- Side panel over two wheels of a carrier; seen from outside, the vehicle's end is on the right. It covers only and carries no payload.
- Datum: x from the vehicle's middle, y from its centreline, z from the floor.
- The deck above has its underside at z = 618. Its edge runs at y = 920 from x = 980 to 2330, then at 45° to x = 2380. At x = 980 it steps in at 45° toward a bulkhead at x = 965 to 975.
- Wheels of 575 mm at x = 1290 and 2005, z = 287.5, reach out to y = 915. They are fitted sideways through the panel, and in use sink 119 mm and shift by up to 4.4 mm along x.
- A stay at x = 1647.5 backs it, z = 100 to 330.
- The vehicle's end plate, at x = 2372 to 2380 and z = 80 to 618, reaches out to y = 867, where the 45° corner ends.
- M6 screws for a rubber strip at z = 603, x = 1045, 1290, 1647.5, 2005 and 2230.
- A lamp with an M16 neck in the middle of the 45° corner, z = 545.
- 24 a year.

One sheet can follow the whole deck edge with two 45° bends, so I laser-cut it flat and bend it at both ends. Mild steel S235, 4 mm thick, is enough for a cover, and it welds to the deck, bulkhead, stay and end plate behind it. Its inner face then lies at y = 916, just outside the wheels.

The panel hangs from z = 618 down to 80. Each wheel gets an arch of 293 mm radius, open straight down to the lower edge, so the wheel can sink and can be taken off sideways. The 5.5 mm beside it shrink to about 1 mm when it shifts. Between the arches a tongue of 129 mm is left, where the stay meets it.

Above each arch 37 mm of sheet remains. The strip's screws get 7 mm holes. The return at the inner end runs in at 45° as far as the bulkhead. The lamp's hole is 16.2 mm. Both bends have a 4 mm inner radius, equal to the sheet.

The model, in FreeCAD:

```python
"""Right hand skirt. Here x runs from the vehicle's middle to its end, y up from the floor,
and z outward from the panel's outer face, which lies 920 from the vehicle's centreline."""

import math
import FreeCAD as App
import Part
from FreeCAD import Vector

HALF_LENGTH, HALF_WIDTH, WAIST, CORNER = 2380, 920, 900, 50
DECK, DECK_T, CLEAR = 630, 12, 80
UNDER = DECK - DECK_T
STEP_X = 960  # where the waist widens, at 45 degrees, to the skirts
SKIRT_X = STEP_X + HALF_WIDTH - WAIST
TANDEM_PITCH, INNER_ROW = 715, 1290
ROWS = (INNER_ROW, INNER_ROW + TANDEM_PITCH)
TANDEM = INNER_ROW + TANDEM_PITCH / 2
ARCH_R, SKIRT_T, SKIRT_BEND, SKIRT_RETURN = 293, 4, 4, 18
LAMP_Z, LAMP_HOLE = 545, 16.2
STRIP_Z = 603
END_STRIP_SCREWS = (1045, ROWS[0], TANDEM, ROWS[1], 2230)
WHEEL_R = 287.5


def bends(shape, corners):
    """The upright edges of a skirt that stand on the given corners of its section."""
    rise = Vector(0, (UNDER - CLEAR) / 2, 0)
    return [e for e in shape.Edges
            if any(e.CenterOfMass.distanceToPoint(p + rise) < 0.01 for p in corners)]


def folded_skirt(hand):
    """The bent sheet of a skirt, before its holes are cut."""
    # Middle line of a skirt from above: the return at the waist, the face, and the cut corner.
    mid, lean = SKIRT_T / 2, SKIRT_T / 2 * math.tan(math.radians(22.5))
    inner, outer = SKIRT_X + lean, HALF_LENGTH - CORNER - lean
    back, corner = SKIRT_RETURN - 0.6, CORNER - 0.6
    path = [Vector(x, CLEAR, hand * z) for x, z in (
        (inner - back, mid + back), (inner, mid), (outer, mid), (outer + corner, mid + corner))]

    # From the middle line to the outside of the sheet, at each of those points
    skew = mid * math.sin(math.radians(45))
    steps = [Vector(x, 0, -hand * z) for x, z in (
        (-skew, skew), (-lean, mid), (lean, mid), (skew, skew))]
    outside = [p + s for p, s in zip(path, steps)]
    inside = [p - s for p, s in zip(path, steps)]

    section = Part.Face(Part.makePolygon(outside + inside[::-1] + outside[:1]))
    sheet = section.extrude(Vector(0, UNDER - CLEAR, 0))
    sheet = sheet.makeFillet(SKIRT_BEND + SKIRT_T, bends(sheet, outside[1:3]))
    return sheet.makeFillet(SKIRT_BEND, bends(sheet, inside[1:3]))


def skirt_cuts():
    """The wheel arches and the screw holes of the strip."""
    low, depth = -2 * SKIRT_T, 4 * SKIRT_T
    cuts = []
    for x in ROWS:
        left, right = Vector(x - ARCH_R, WHEEL_R, low), Vector(x + ARCH_R, WHEEL_R, low)
        arch = Part.Wire([
            Part.Arc(left, Vector(x, WHEEL_R + ARCH_R, low), right).toShape(),
            Part.makeLine(right, Vector(x + ARCH_R, 0, low)),
            Part.makeLine(Vector(x + ARCH_R, 0, low), Vector(x - ARCH_R, 0, low)),
            Part.makeLine(Vector(x - ARCH_R, 0, low), left),
        ])
        cuts.append(Part.Face(arch).extrude(Vector(0, 0, depth)))
    for x in END_STRIP_SCREWS:
        cuts.append(Part.makeCylinder(3.5, depth, Vector(x, STRIP_Z, low)))
    return cuts


def lamp_hole(hand):
    """The hole for the lamp, square through a skirt's cut corner."""
    origin = Vector(HALF_LENGTH - CORNER / 2, LAMP_Z, hand * CORNER / 2)
    outward = Vector(1, 0, -hand).normalize()
    depth = SKIRT_T + 1
    return Part.makeCylinder(LAMP_HOLE / 2, 2 * depth, origin - outward * depth, outward)


hand = -1

skirt = folded_skirt(hand)
for tool in skirt_cuts() + [lamp_hole(hand)]:
    skirt = skirt.cut(tool)

result = skirt
Part.show(result)
```
